Two copper bus plates are stacked over a drone's aluminium deck, minus below and plus above. They need standoffs at two places, one under each plate, so four per craft and 400 a year.

From the deck's top to the minus plate is 12 mm, and from the top of the minus plate to the plus plate another 12 mm; power sockets soldered between the plates fix that second gap. One nylon M4 screw runs up through deck, standoffs and plates at each place, through 4.5 mm holes.

The bus is at 58.8 V and carries about 310 A in hover, so the copper gets warm. The standoffs must insulate, and must not soften or shrink under the screw, or the stack goes loose. The screw's clamping force is small. Nothing else stands within 7 mm of the screw's axis.

Both gaps are 12 mm, so one plain ring does for all four places. It is turned from phenolic laminate rod, which insulates and, unlike a soft thermoplastic, keeps its length next to warm copper under a steady squeeze.

The bore is 4.5 mm, the same clearance as the holes in the plates, so the M4 screw lines up the stack. The outside is 10 mm. That leaves a 2.75 mm wall and 63 mm² of end face, plenty for the light pull of a nylon screw, and it stays within the room around the axis. The 12 mm of surface between metal faces is generous for 58.8 V, even with some dirt on it.

There are no flanges or steps: the ring is faced, bored and parted off in one chucking.

The model, in FreeCAD:

```python
"""Bus post."""

import FreeCAD as App
import Part
from FreeCAD import Vector

CLEAR = {3: 3.4, 4: 4.5, 5: 5.5, 6: 6.6, 8: 9}
BUS_POST = (10, 12)

outside, length = BUS_POST
bore = CLEAR[4]

post = Part.makeCylinder(outside / 2, length)
result = post.cut(Part.makeCylinder(bore / 2, length))

Part.show(result)
```
